- It turns the crankshaft that moves a toy dog's legs.
- Crankshaft, measured from the face of its ⌀3.5 collar: a knurled seat ⌀2.5 up to 6.8 mm, then plain ⌀2.0 to the end. The gear goes on over that end.
- Driving gear: 40 teeth, module 0.5, 20 degrees, profile shift +0.12, 22.5 mm away, at 167 rpm. The crank should turn at 133 rpm.
- The driving gear slides into mesh while turning, from the collar's side, and its teeth then reach 1.8 mm past the collar's face.
- A wall of the frame stands 13.9 mm from the crank's axis. A ⌀3 steel rod, the forelegs' guide, runs past the gear parallel to the crank, 15 mm from axis to axis.
- 23 mN m when walking; about 100 mN m when the legs are held.
- 300,000 a year, greased for life.

Going from 167 to 133 rpm on a 40-tooth gear takes 50 teeth. A profile shift of -0.12 cancels the driver's +0.12, so the pair runs at exactly 22.5 mm. The tips come to ⌀25.9, about 1 mm inside the frame's wall and 0.56 mm clear of the rod, which is the nearest thing to them.

With the legs held, a tooth sees 100 / 12.5 = 8 N, which acetal can carry on the 1.8 mm of the 2 mm face that is in mesh. It is moulded in one piece with its hub.

The hard part is holding 100 mN m on a thin shaft. The hub makes the bore 6.8 mm long, the whole length of the seat. At ⌀2.45 the bore passes the ⌀2.0 end freely and is tight only on the knurl, so the press stroke is short and ends at the collar. The hub is ⌀5.3, which leaves 1.4 mm of wall round the press fit.

Teeth are bevelled by 0.3 mm on the collar's side, where the sliding gear has to find its way in.

The model, in CadQuery:

```python
"""Crank gear. It passes the crankshaft's end freely, and is pressed over the knurl up to the collar.
The collar's face is at z = -3.3, and the knurled seat runs from there toward +z."""

import math
import cadquery as cq

DRAFT = 0.6
SHAFT_D = 2
PRESS_D = 1.95
PLAY = 0.2


def toward(start, length, angle):
    return start[0] + length * math.cos(math.radians(angle)), start[1] + length * math.sin(math.radians(angle))


MODULE = 0.5
PRESSURE_ANGLE = 20
BACKLASH = 0.05
CRANK_TEETH = 50
SLIDER_SHIFT = 0.12
FACE = 2
TOOTH_LEAD = 0.3
CRANK_X = -3.3
CRANK_SEAT_D = 2.5
CRANK_SEAT_END = 3.5


def teeth(count, shift, start, end):
    """Involute spur teeth; the first points along x."""
    pitch, angle = MODULE * count / 2, math.radians(PRESSURE_ANGLE)
    base, root, tip = pitch * math.cos(angle), pitch + MODULE * (shift - 1.25), pitch + MODULE * (shift + 1)
    thick = MODULE * (math.pi / 2 + 2 * shift * math.tan(angle)) - BACKLASH

    def involute(a):
        return math.tan(a) - a

    def at(r, side, k):
        half = math.degrees(thick / (2 * pitch) + involute(angle) - involute(math.acos(min(base / r, 1))))
        return toward((0, 0), r, 360 * k / count + side * half)

    middle = (root + tip) / 2
    outline = cq.Workplane("XY", origin=(0, 0, start)).moveTo(*at(root, -1, 0))
    for k in range(count):
        outline = (
            outline.threePointArc(at(middle, -1, k), at(tip, -1, k))
            .lineTo(*at(tip, 1, k))
            .threePointArc(at(middle, 1, k), at(root, 1, k))
            .lineTo(*at(root, -1, k + 1))
        )
    return outline.close().extrude(end - start)


def led_in(count, shift, face):
    """The blank of a gear whose teeth are bevelled at the face that slides into mesh."""
    tip = MODULE * (count / 2 + shift + 1)
    return cq.Solid.makeCone(tip - TOOTH_LEAD, tip - TOOTH_LEAD + FACE, FACE, cq.Vector(0, 0, face))


bore = CRANK_SEAT_D - SHAFT_D + PRESS_D
boss_r = (CRANK_SEAT_D + 2.8) / 2
boss_length = CRANK_SEAT_END - (CRANK_X + FACE)
boss = cq.Solid.makeCone(
    boss_r,
    boss_r - boss_length * math.tan(math.radians(DRAFT)),
    boss_length,
    cq.Vector(0, 0, CRANK_X + FACE),
)

result = (
    teeth(CRANK_TEETH, -SLIDER_SHIFT, CRANK_X, CRANK_X + FACE)
    .intersect(led_in(CRANK_TEETH, -SLIDER_SHIFT, CRANK_X))
    .union(boss)
    .faces("<Z")
    .workplane(origin=(0, 0, CRANK_X))
    .hole(bore)
    .faces("<Z")
    .edges(cq.selectors.RadiusNthSelector(0))
    .chamfer(PLAY)
)
```
